A planetary reducer with its motor, 7 kg and 254 long, hangs level on a gear case. The part between them is wanted, 600 a year. Datum: the case's front face, on the reducer's axis; positive toward the reducer.

- Case: 104 square, 85 bore, four M6 threads on a 115 circle at 45°. A 0.5 shim lies on its face, to set the gears.
- Reducer: face at 12, pilot 60 by 3, four M6 threads on a 70 circle at 45°, 10 deep. Its body is 80 round for the first 72; its rear end and the motor are 80 square, with 6 cut off each corner.
- A mitre gear on the reducer's shaft is fitted last. Its 44 hub reaches to 8, and its 83 rim lies in the case from -6.3 inward.
- Torque: 95 N m, with short peaks of 155.
- The gear case holds grease.

Two bolt circles have to be reached from opposite sides. The reducer's screws go in from the case side, before the gear covers them. The case's screws lie outside the round body and are tightened from the motor's side, with a long 5 key that passes the cut corners by 2. A 100 square plate with cut corners holds both circles.

The plate is 11.5 thick, which with the shim puts the reducer at 12. A spigot of 84.96 enters the case by 4 and stays 2.3 clear of the gear's rim. Reducer and gear are thus centred by bores, not by screws.

The reducer's screw heads are sunk 8 deep, out of the gear's way, with a web of 8 under them. The 50 bore clears the gear's hub by 3 all round. The recess for the reducer's pilot is 4 deep, so the faces meet before the pilot bottoms.

It is milled from 6061-T6 plate. The spigot's side is cut first; the other side is then centred on the bore.

The part in FreeCAD (millimetres):

```python
"""Reducer flange. Carries the reducer, which lies against z = 0, and closes the opening through which its gear goes in.

z points toward the case, against the brief's direction: z = 0 is the brief's 12, and the case's face is z = 12.
"""

import math
import FreeCAD as App
import Part
from FreeCAD import Vector

PILOT_PLAY = 0.04  # off the diameter of spigots in bored or turned seats
LEAD_IN = 0.5
CLEARANCE = {4: 4.5, 5: 5.5, 6: 6.6, 8: 9}
COUNTERBORE = {4: (7.5, 4.5), 6: (11, 6.5), 8: (14, 8.5)}  # diameter, depth
CASE_ROOM_D = 85
FLANGE = 100
FLANGE_T = 11.5
FLANGE_SPIGOT = 4.5
FLANGE_BORE = 50
FLANGE_PCD = 115
FLANGE_WEB = 8
REDUCER_PILOT_D = 60
REDUCER_PILOT_H = 3
REDUCER_PCD = 70
MOTOR_CORNER = 6


def polar(r, degrees):
    return r * math.cos(math.radians(degrees)), r * math.sin(math.radians(degrees))


def round_about(r, count, start=0):
    """Places spread evenly on a circle."""
    return [polar(r, start + 360 * k / count) for k in range(count)]


def recess(d, deep):
    """The room of a flat pilot recess over z = 0, with its lead-in, to subtract."""
    lead_in = Part.makeCone(d / 2 + LEAD_IN, d / 2, LEAD_IN)
    return lead_in.fuse(Part.makeCylinder(d / 2, deep - LEAD_IN, Vector(0, 0, LEAD_IN)))


def square_corners(pcd):
    return round_about(pcd / 2, 4, 45)


def cut_square(size):
    """The outline of a flange."""
    a = size / 2
    b = a - MOTOR_CORNER
    corners = [(a, -b), (a, b), (b, a), (-b, a), (-a, b), (-a, -b), (-b, -a), (b, -a)]
    points = [Vector(x, y, 0) for x, y in corners]
    return Part.Face(Part.makePolygon(points + points[:1]))


FLANGE_TOP = FLANGE_T + FLANGE_SPIGOT
FLANGE_PILOT_DEEP = REDUCER_PILOT_H + 1

spigot = Part.makeCylinder((CASE_ROOM_D - PILOT_PLAY) / 2, FLANGE_TOP)
spigot = spigot.makeChamfer(LEAD_IN, [e for e in spigot.Edges if e.CenterOfMass.z > FLANGE_TOP - 0.01])
flange = cut_square(FLANGE).extrude(Vector(0, 0, FLANGE_T)).fuse(spigot).removeSplitter()

flange = flange.cut(Part.makeCylinder(FLANGE_BORE / 2, FLANGE_TOP + 2, Vector(0, 0, -1)))
flange = flange.cut(recess(REDUCER_PILOT_D, FLANGE_PILOT_DEEP))
for x, y in square_corners(FLANGE_PCD) + square_corners(REDUCER_PCD):
    flange = flange.cut(Part.makeCylinder(CLEARANCE[6] / 2, FLANGE_TOP + 2, Vector(x, y, -1)))
for x, y in square_corners(REDUCER_PCD):
    flange = flange.cut(Part.makeCylinder(COUNTERBORE[6][0] / 2, FLANGE_TOP - FLANGE_WEB + 1, Vector(x, y, FLANGE_WEB)))

result = flange.removeSplitter()
Part.show(result)
```
